- Front of a drone's sensor head: it closes the housing and holds three glasses.
- Datum: plane of the housing's mouth, z forward, y up, on the centre line. The mouth is 76 mm wide, from y -49 to 47.
- Lidar glass: 62 x 56 x 1 mm, its corners rounded to a radius of 4 mm, centred at y 15. The lidar's nose is 54 mm wide, from y -9 to 38, and reaches z 4.
- Camera glass: 17 x 1 mm at (-10, -33). A 15 mm lens behind it reaches z 5.
- Finder glass: 9 x 1 mm at (25, -39). A 7 mm lens reaches z 5.
- The head tilts about an axis 31 mm behind the mouth, at y 0. A fixed frame lies 71 mm from that axis.
- Rain, sun, light knocks. The head must stay light.
- 20,000 a year.

Nothing here carries load, so weight and a clean seat for each glass decide. PC-ABS is tough and light, and it bonds well to housing and glass. Moulding forms every seat at once.

It is a shallow tray of 76 x 96 mm, 8 mm deep. That puts the inside of its face at z 5.6, in front of both lenses and the lidar. Its corners stay within 63 mm of the tilt axis, clear of the frame.

The face is 2.4 mm thick, so that glasses can be sunk into it from outside. The lidar's recess is 1 mm deep and 0.5 mm wider all round, for glue. The opening of 57 x 51 mm leaves the glass a ledge of 2.5 mm, and clears the lidar's nose. The round glasses lie 0.3 mm below the surface, each on a ledge of its own.

A flared rim, 1.5 mm high, frames the camera's glass, and a shallow groove crosses the face at y -20. The side walls have 3 degrees of draft.

The model, in build123d:

```python
"""Sensor bezel."""

import math
from build123d import *

DRAFT = 1
GLUE = 0.1
WINDOW_D = 9
SENSOR_TOP = 47
SENSOR_BOTTOM = -49
SENSOR_HALF = 38
BEZEL_DEPTH = 8
BEZEL_FACE = 2.4
SENSOR_WAIST = -20
MAPPER_AT = (-33, -10)
MAPPER_HOOD, FINDER_AT = (30, 24), (-39, 25)
PANE, PANE_Y = (62, 56, 1), 15


def tan(angle):
    return math.tan(math.radians(angle))


MAPPER_WINDOW, FINDER_WINDOW = Pos(*MAPPER_AT[::-1], BEZEL_DEPTH), Pos(*FINDER_AT[::-1], BEZEL_DEPTH)


class Boss(BasePartObject):
    """A round boss that narrows by its draft; a negative height hangs down."""

    def __init__(self, d, height, draft=DRAFT, mode=Mode.ADD):
        plane = Plane((0, 0, 0), x_dir=(1, 0, 0), z_dir=(0, 0, height))
        tip = d / 2 - abs(height) * tan(draft)
        super().__init__(Solid.make_cone(d / 2, tip, abs(height), plane) if draft else Solid.make_cylinder(d / 2, abs(height), plane), mode=mode)


class Bore(Boss):
    def __init__(self, d, height):
        super().__init__(d, height, 0, Mode.SUBTRACT)


class Rib(BasePartObject):
    """A block that narrows by its draft; a negative height hangs down."""

    def __init__(self, length, width, height, r=0, draft=DRAFT, mode=Mode.ADD):
        face = outline(corners(-length / 2, length / 2, -width / 2, width / 2), r)
        solid = Solid.extrude(face, (0, 0, abs(height)))
        if draft:
            solid = solid.draft(solid.faces().sort_by(Axis.Z)[1:-1], Plane.XY, draft)
        super().__init__(solid if height > 0 else solid.rotate(Axis.X, 180), mode=mode)


def corners(x0, x1, y0, y1):
    return [(x0, y0), (x1, y0), (x1, y1), (x0, y1)]


def outline(points, r=0, z=0):
    face = Face(Wire.make_polygon([(x, y, z) for x, y in points]))
    return face.fillet_2d(r, face.vertices()) if r else face


def edges_at(shape, *heights):
    """The edges that lie level at these heights."""
    return [edge for edge in shape.edges() for z in heights if all(abs((edge @ t).Z - z) < 0.001 for t in (0, 0.5, 1))]


def windows(places, depth, d=WINDOW_D):
    with Locations(*places):
        Bore(d + 2 * GLUE, -1.3)
        Boss(d - 1.4, -depth, mode=Mode.SUBTRACT)


with BuildPart() as bezel:
    with Locations((0, (SENSOR_TOP + SENSOR_BOTTOM) / 2)):
        Rib(2 * SENSOR_HALF, SENSOR_TOP - SENSOR_BOTTOM, BEZEL_DEPTH, 3, 3)
        chamfer(bezel.faces().sort_by(Axis.Z)[-1].edges(), 1.2)
        Rib(2 * SENSOR_HALF - 4.4, SENSOR_TOP - SENSOR_BOTTOM - 4.4, BEZEL_DEPTH - BEZEL_FACE, 1.5, 3, Mode.SUBTRACT)
    fillet(edges_at(bezel, BEZEL_DEPTH - BEZEL_FACE), 1.1)
    with Locations((0, PANE_Y, BEZEL_DEPTH)):
        Rib(PANE[0] + 1, PANE[1] + 1, -PANE[2], 4.5, 0, Mode.SUBTRACT)
        Rib(PANE[0] - 5, PANE[1] - 5, -3, 3, 0, Mode.SUBTRACT)
    with Locations((0, SENSOR_WAIST, BEZEL_DEPTH)):
        Rib(2 * SENSOR_HALF, 1.4, -0.6, 0, 20, Mode.SUBTRACT)
    with Locations(MAPPER_WINDOW):
        Rib(*MAPPER_HOOD, 1.5, 3, 10)
        Rib(MAPPER_HOOD[0] - 5, MAPPER_HOOD[1] - 5, 1.5, 1, -30, Mode.SUBTRACT)
    windows([MAPPER_WINDOW], 3, 17)
    windows([FINDER_WINDOW], 3)

result = bezel.part
```
